- Task: turn oil pressure into lift in a jack's cylinder, and guide the rod's lower end.
- Datum: the cylinder floor, where it rests when down. Oil enters there through a 4.5 mm hole, 9.5 mm off centre.
- Bore 25.4 mm. A spill hole's lower edge is at 295.5 mm; the seal must reach it after 280 mm of travel.
- Collar stop at 337.5 mm, to be met after 283 mm.
- Rod: 22.1 mm, with an M14 x 1.5 stud 17 mm long. The rod's bush is centred at 354.75 mm.
- Bought: guide strip 9.7 x 1.5 mm, cut to leave a 4 mm gap between its ends; seal for a 17.9 mm groove, 3.2 mm wide.
- Loads: 5 kN down on the floor, 3.64 kN up on the stop, 1.5 kN sideways at the guide.
- Runs in oil. 4,000 a year.

The stops set the length: 337.5 - 283 = 54.5 mm. I use that length as a skirt round the rod and put the guide strip at the bottom, so strip and bush stay 67 mm apart at 280 mm. The strip's pressure is 1,500 / (25.3 x 9.7), about 6 MPa.

The seal groove starts at 15.5 mm, which brings it to the spill hole on time. Below the groove's 1.2 mm lip the body is only 23.4 mm across, so oil that comes up through the strip's 4 mm gap can reach that hole.

A 9 mm pad, 1 mm high, carries the piston when down. It clears the inlet hole and leaves seven eighths of the area to the oil.

Bore, blind thread and both grooves are turned from free-cutting steel in one chucking. The blind thread gives no leak path. Its price is a thin bottom, 2.5 mm round the pad: 5,000 / (π x 9 x 2.5) = 71 MPa in shear, with bending on top, so it needs a proof test. Two 3 mm holes take a pin spanner.

CAD program (build123d, mm):

```python
"""Piston."""

from math import radians, tan
from build123d import *

STROKE, OVERRUN = 280, 3  # the bypass ends the stroke 3 mm before the piston's stop
LEAD_IN, EDGE = 0.5, 0.3
POINT = 1 / tan(radians(59))  # length of a 118 degree drill point for each mm of radius
CORE = {6: 5, 8: 6.8, 12: 11, 14: 12.5, 22: 20.5, 33: 31.5}  # tap drills
TRAVEL = STROKE + OVERRUN
TUBE_END = 304
BARREL_BORE = 25.4
SOCKET_FLOOR = 34
SPIGOT_L = 20
STOP_AT = 19.5
COLLAR_X = TUBE_END - SPIGOT_L
ROD_D = 22.2
STUD_D = 14
PISTON_D, PISTON_FLOOR, PISTON_TAP, PISTON_CORE = 24.9, 26, 19.5, 22.5  # the stud's hole is blind
PISTON_PAD_D, PISTON_PAD = 9, 1  # a solid pad, which leaves seven eighths of the bottomed piston to the oil
GUIDE_D = 22.4
GUIDE_W = 9.9
GUIDE_AT = 2.5
PISTON_FOOT_D = 23.4
PISTON_LIP = 1.2
PISTON_SEAL_D, PISTON_SEAL_W, PISTON_SEAL_AT = 17.9, 3.2, 15.5  # groove to the section of ISO 7425-1
SPANNER_D, SPANNER_DEPTH, SPANNER_AT = 3, 2.5, 22  # holes for a pin spanner
PISTON_L = SOCKET_FLOOR + COLLAR_X + STOP_AT - TRAVEL  # its skirt keeps guide ring and bush 67 mm apart at full stroke


class Turned(BasePartObject):
    """A solid of revolution about z, from the (diameter, z) corners of its section."""

    def __init__(self, *corners, mode=Mode.ADD):
        outline = Wire.make_polygon([(d / 2, 0, z) for d, z in corners])
        super().__init__(Solid.revolve(Face(outline), 360, Axis.Z), mode=mode)


def drill(d, depth, flat=False):
    """A hole down z, with a drill's point under its full depth."""
    Turned((0, 0), (d, 0), (d, -depth), (0, -depth - (0 if flat else d / 2 * POINT)), mode=Mode.SUBTRACT)


def groove(d0, d1, z, width):
    Turned((d0, z), (d1, z), (d1, z + width), (d0, z + width), mode=Mode.SUBTRACT)


def rims(part, *where):
    """The circular edges at these (diameter, z)."""
    circles = part.edges().filter_by(GeomType.CIRCLE)
    return [e for e in circles for d, z in where if abs(2 * e.radius - d) < 1e-4 and abs(e.arc_center.Z - z) < 1e-4]


with BuildPart() as piston:
    Turned(
        (0, 0), (PISTON_PAD_D, 0), (PISTON_PAD_D, PISTON_PAD), (PISTON_FOOT_D, PISTON_PAD), (PISTON_FOOT_D, PISTON_SEAL_AT - PISTON_LIP),
        (PISTON_D, PISTON_SEAL_AT - PISTON_LIP), (PISTON_D, PISTON_L), (ROD_D, PISTON_L), (ROD_D, PISTON_FLOOR), (0, PISTON_FLOOR),
    )
    chamfer(rims(piston, (PISTON_FOOT_D, PISTON_PAD)), LEAD_IN)
    chamfer(rims(piston, (PISTON_D, PISTON_SEAL_AT - PISTON_LIP), (PISTON_D, PISTON_L), (ROD_D, PISTON_L)), EDGE)
    groove(GUIDE_D, BARREL_BORE, GUIDE_AT, GUIDE_W)
    groove(PISTON_SEAL_D, BARREL_BORE, PISTON_SEAL_AT, PISTON_SEAL_W)
    with Locations((0, 0, PISTON_FLOOR)):
        drill(STUD_D, PISTON_TAP, flat=True)
        drill(CORE[STUD_D], PISTON_CORE, flat=True)
    with PolarLocations(PISTON_D / 2, 2):
        with Locations(Location((0, 0, SPANNER_AT), (0, 90, 0))):
            drill(SPANNER_D, SPANNER_DEPTH)

result = piston.part
```
